Inside a rising pedestal, a bare 12 mm ball screw comes up through a platform and turns close to a bundle of loose cables. A guard is needed that keeps the cables off it at every height. Measured from the platform's top face, the screw reaches 128 mm at most, and its nut, 24 mm across, stands 15 mm proud. Two M4 threads lie 20 mm to either side of the screw's axis. Higher up, a slip ring stands 26 mm from that axis, so the guard must stay inside this. It carries no load but the push of a cable, in a dry, closed space. Twenty a year.

A plain tube on a foot does this. The bore is 25 mm, which clears the nut by 0.5 mm all round and stays well away from the screw. The tube stands 133 mm above the platform, 5 mm higher than the screw ever comes, so no cable can slip over the edge onto the thread. With a 2 mm wall it is 29 mm across, and 11.5 mm remain to the slip ring.

The foot is a 50 by 33 mm oval, 4 mm thick, just long enough for two 4.5 mm holes at 20 mm from the axis, with room for the screw heads beside the tube.

For twenty a year I print tube and foot in one piece in PA12. Turned from bar, most of the metal would be swarf. Printed nylon comes out slightly grainy, so the sleeve is tumbled afterwards; that smooths it and takes the sharp edge off the rim, to spare the cable jackets.

The part in FreeCAD (millimetres):

```python
"""Screw sleeve. The screw's axis is z; z = 0 is the platform's underside, and the foot stands on its top face at z = 12."""

import FreeCAD as App
import Part
from FreeCAD import Vector
from math import cos, radians, sin


def polar(r, angle, centre=(0, 0)):
    return centre[0] + r * cos(radians(angle)), centre[1] + r * sin(radians(angle))


def ring(r, count, start=0, centre=(0, 0)):
    return [polar(r, start + 360 * k / count, centre) for k in range(count)]


CLEARANCE = {2: 2.4, 2.5: 2.9, 3: 3.4, 4: 4.5, 5: 5.5, 6: 6.6, 8: 9}  # ISO 273 medium
LIFT_RANGE = (-5, 100)
TABLE_T = 12
LIFT_AXIS, LIFT_SCREW_TOP = (46, 0), 135
LIFT_NUT_D = 24
SHROUD_D, SHROUD_BORE, SHROUD_FOOT, SHROUD_SCREWS = 29, LIFT_NUT_D + 1, (50, 33, 4), ring(20, 2, 90, LIFT_AXIS)  # a sleeve keeps all leads off the screw
SHROUD_TOP = LIFT_SCREW_TOP - LIFT_RANGE[0] + 5


def moved(points, by):
    return [(a + by[0], b + by[1]) for a, b in points]


def rod(d, z0, z1, at=(0, 0)):
    return Part.makeCylinder(d / 2, z1 - z0, Vector(at[0], at[1], z0))


def slot(length, width, z):
    """A face with round ends, long in y."""
    r = width / 2
    y = length / 2 - r
    return Part.Face(Part.Wire([
        Part.LineSegment(Vector(r, -y, z), Vector(r, y, z)).toShape(),
        Part.Arc(Vector(r, y, z), Vector(0, y + r, z), Vector(-r, y, z)).toShape(),
        Part.LineSegment(Vector(-r, y, z), Vector(-r, -y, z)).toShape(),
        Part.Arc(Vector(-r, -y, z), Vector(0, -y - r, z), Vector(r, -y, z)).toShape(),
    ]))


length, width, t = SHROUD_FOOT
p = slot(length, width, TABLE_T).extrude(Vector(0, 0, t))
p = p.fuse(rod(SHROUD_D, TABLE_T, SHROUD_TOP)).removeSplitter()
p = p.cut(rod(SHROUD_BORE, TABLE_T, SHROUD_TOP))
for point in moved(SHROUD_SCREWS, (-LIFT_AXIS[0], 0)):
    p = p.cut(rod(CLEARANCE[4], TABLE_T, TABLE_T + t, point))

result = p
Part.show(result)
```
